Our 5 g walking robot takes its power from a live wire screen, 156 mm above the floor. This part has to keep touching the screen as the robot walks, and carry 1.4 A in pulses.

It is soldered into a vertical bore near the robot's nose, 0.5 mm in diameter and 3 mm deep, whose mouth is 32.1 mm above the floor. The robot walks nose first. A 50 g load lowers it by 3 mm, and contact must hold then too. The press should stay under the robot's own weight of 0.05 N, and nothing may catch in the mesh.

Keep within the body's length, which runs from 2 mm ahead of the bore to 58 mm behind it. A lamp stands 17.5 mm behind the bore, up to 49.2 mm above the floor. Quantity: 20 a year.

The part must be soft and long rather than strong. I bend it from 0.4 mm music wire. With 133 mm of it above the socket, it presses with no more than about its buckling load, π²EI/4L² = 0.036 N, while its tip slides.

Its free top stands at 162 mm, so the screen bends it down by 6 mm. A loaded robot still leaves 3 mm.

After a 5 mm upright stem it leans back, first 18°, then 9°, joined by a bow of 150 mm radius. The tip therefore trails behind the foot as the robot walks, and the wire passes well ahead of the lamp.

At the top it is folded over by 170° on a 1 mm radius, with a straight tail of 3.6 mm pointing down. The screen meets a round crown and no cut end.

CAD program (CadQuery, mm):

```python
"""Wand. The origin is at the bottom of its bore, 29.1 mm above the floor; z points up and y toward the robot's tail."""

from math import cos, radians, sin, tan
import cadquery as cq

LEG_R = 1
WAND_D, WAND_STEM, WAND_BOW_R = 0.4, 5, 150
WAND_LOWER, WAND_LOWER_LEAN = 45, 18
WAND_UPPER, WAND_UPPER_LEAN = 86, 9
WAND_FOLD, WAND_TAIL = 170, 4.5


def leaning(angle):
    """A unit step upward that leans back by the angle."""
    return cq.Vector(sin(radians(angle)), cos(radians(angle)))


def wand_corners():
    """Stem, bow, and a tip that is folded over; the fold is drawn as two halves."""
    fold = 2 * LEG_R * tan(radians(WAND_FOLD / 4))
    runs = [(0, WAND_STEM), (WAND_LOWER_LEAN, WAND_LOWER), (WAND_UPPER_LEAN, WAND_UPPER), (WAND_UPPER_LEAN + WAND_FOLD / 2, fold), (WAND_UPPER_LEAN + WAND_FOLD, WAND_TAIL)]
    corners = [cq.Vector(0, 0)]
    for angle, length in runs:
        corners.append(corners[-1] + leaning(angle) * length)
    return corners


WAND_RADII = [LEG_R, WAND_BOW_R, LEG_R, LEG_R]
corners = wand_corners()

centre = cq.Workplane("YZ")
here = corners[0]
for before, corner, after, r in zip(corners, corners[1:], corners[2:], WAND_RADII):
    come, go = (corner - before).normalized(), (after - corner).normalized()
    back = r * tan(come.getAngle(go) / 2)
    start = corner - come * back
    if (start - here).Length > 1e-6:
        centre = centre.lineTo(start.x, start.y)
    here = corner + go * back
    centre = centre.tangentArcPoint((here.x, here.y), relative=False)
centre = centre.lineTo(corners[-1].x, corners[-1].y).wire()

result = cq.Workplane("XY").circle(WAND_D / 2).sweep(centre)
```
